Two upright plates, 300 a year, close the flanks of a driverless truck's welded steel chassis; one shape must serve left and right. Heights are from the floor, lengths from the truck's nose. The plate joins a rear wall at 332 mm, a shelf whose top is at height 747, a deck at 347 to 357 and a ledge whose underside is at 157. The front cover ends at 163. M10 screws pass at height 34, at 182 and 300 along. Two more hold a load guard at 307 along, heights 655 and 725, and bring a moment of 318 N m. A scanner's bracket, 74 wide and centred at 241, passes through just under the ledge, with the scanner, 80 wide, below it. On one side a switch body of 56 mm at height 650, a hand opening of 76 × 190 at 495 and a cable at 290 need a way through, all centred at 227.5. Keep 20 mm off the floor, and save mass.

Everything here is an outline or a hole in one plane, so the plate is laser-cut S355, which welds to its neighbours. It measures 167 × 725 mm, from 2 mm behind the cover to the rear wall and from 22 mm above the floor to the top of the shelf.

The guard's moment on screws 70 mm apart gives about 4.5 kN at each hole. On 8 mm plate that is 4,540 / (10 × 8) = 57 MPa of bearing pressure.

A notch 86 mm wide, open at the bottom, rises to height 158. It clears the scanner by 3 mm a side and ends 1 mm above the ledge's underside. The two legs beside it take the low screws.

Two windows 90 mm wide, 140 and 300 high, let switch, hand and cable through. Cut in both plates they keep one part number and save about 2.4 kg on each. Their corners are R20.

The part in CadQuery (millimetres):

```python
"""Side plate, drawn flat: x runs to the rear and y up. The origin is its lower front corner, 165 behind the truck's nose and 22 above the floor."""

import cadquery as cq

POD_Y0 = 165
POD_Y1 = 290
POD_Y = (POD_Y0 + POD_Y1) / 2
FOOT_Z0 = 24
FOOT_T = 20
LADDER_Y = 282
TUBE_D = 50
LADDER_Z0 = 635
LADDER_BOLTS = (20, 90)
REAR_Y = LADDER_Y + TUBE_D
SIDE_T = 8
SIDE_Z0 = 22
SHELF_Z = 742
SHELF_T = 5
CASTOR_H = 151
CASTOR_SHIMS, PACKING_T = 3, 2  # one comes out for each 2 mm that the drive tyre wears
LEDGE_Z = CASTOR_H + CASTOR_SHIMS * PACKING_T
FOOT_BOLTS = (182, 300)
FOOT_BOLT_Z = FOOT_Z0 + FOOT_T / 2
SIDE_SCANNER_Y = 241
SAFETY_SCANNER = (80, 92)
SIDE_WINDOWS = [(140, 250), (300, 535)]
CLEAR = {3: 3.4, 4: 4.5, 5: 5.5, 6: 6.6, 8: 9, 10: 11}  # ISO 273
ORIGIN = (-POD_Y0, -SIDE_Z0, 0)


def holes(d, *places):
    return cq.Workplane("XY", origin=ORIGIN).pushPoints(places).circle(d / 2).extrude(SIDE_T)


def window(w, h, r, place):
    return cq.Workplane("XY", origin=ORIGIN).center(*place).rect(w, h).extrude(SIDE_T).edges("|Z").fillet(r)


plate = cq.Workplane("XY").box(REAR_Y - POD_Y0, SHELF_Z + SHELF_T - SIDE_Z0, SIDE_T, centered=False)
for height, z in SIDE_WINDOWS:
    plate = plate.cut(window(90, height, 20, (POD_Y, z)))
plate = plate.cut(holes(CLEAR[10], *[(y, FOOT_BOLT_Z) for y in FOOT_BOLTS], *[(LADDER_Y + TUBE_D / 2, LADDER_Z0 + z) for z in LADDER_BOLTS]))
plate = plate.cut(window(SAFETY_SCANNER[0] + 6, 2 * (LEDGE_Z + 1), 5, (SIDE_SCANNER_Y, 0)))

result = plate
```
